- This part covers the camera of a racing quadcopter and keeps the two walls of its cage square. An action camera may be strapped over it.
- The walls are 3 mm thick, and two cross posts hold them 28.2 mm apart.
- Each wall has one slot for this part, 2.15 mm wide with round ends whose centres are 7.5 mm apart.
- Measured along the slots from their middle, the posts stand 15.3 mm ahead and 17.5 mm behind. They are 5 mm thick and partly level with the slots, so the part must fit between them.
- It goes in while one wall is off, and nothing may rattle once the walls are screwed up.
- Knocks from above, dust, wet grass.
- 300 a year, with no dies.

A flat plate with one tab on each side does the job and needs no screws of its own. It is routed from 2 mm phenolic laminate, which suits the 2.15 mm slots.

The body is 28.28 mm wide, 0.08 more than the posts are long. When the wall screws are tightened, the walls are drawn onto its edges, and that stops the rattle. The width must be routed to within ±0.05 mm for this: at ±0.1 a body could come out at 28.18 and lie loose between walls 28.2 apart. The tabs are 8 mm wide and stop against the slots' round ends, with about 0.15 mm of play at each end. They reach 2.96 mm out, so they end just inside the walls' outer faces. The corners at their roots are relieved, so that the edges can seat flat.

A length of 25 mm puts the front edge 12.5 mm from the middle of the slots, where the front post begins at 12.8. The rear edge has more room.

CAD program (CadQuery, mm):

```python
"""Cage roof."""

import cadquery as cq

PLATE = 3
ROOF_PLATE = 2
TUBE = 20
TAB = 6
TAB_LEAD = 0.5
RELIEF, RELIEF_IN = 0.8, 0.5
LOBE = TUBE - 0.1  # only a default of tab_pair; the roof gives its own width
CAMERA, CAMERA_PLAY = 28, 0.2  # the full-size FPV camera, clamped between the walls by its M2 side screws
CAGE_INSIDE = CAMERA + CAMERA_PLAY
PINCH = 0.04  # a side: the wall screws draw the walls onto the roof's edges
ROOF_TAB = 8
ROOF_LENGTH = 25
FACE = TUBE / 2 + PLATE  # only for the default span of tab_pair; the roof gives its own


def tab_pair(width=TAB, across=LOBE, span=2 * FACE):
    """A tab on each edge of a strip, and the reliefs at their roots."""
    tabs = cq.Sketch().rect(width, span).vertices().fillet(TAB_LEAD)
    reliefs = (
        cq.Sketch()
        .rarray(width + 2 * RELIEF_IN, across + 2 * RELIEF_IN, 2, 2)
        .circle(RELIEF)
    )
    return tabs, reliefs


width = CAGE_INSIDE + 2 * PINCH
tabs, reliefs = tab_pair(ROOF_TAB, width, CAGE_INSIDE + 2 * PLATE)
roof = (
    cq.Workplane("XY")
    .box(ROOF_LENGTH, width, ROOF_PLATE, centered=(True, True, False))
    .edges("|Z")
    .fillet(1)
    .union(cq.Workplane("XY").placeSketch(tabs).extrude(ROOF_PLATE))
    .cut(cq.Workplane("XY").placeSketch(reliefs).extrude(ROOF_PLATE))
)

result = roof
```
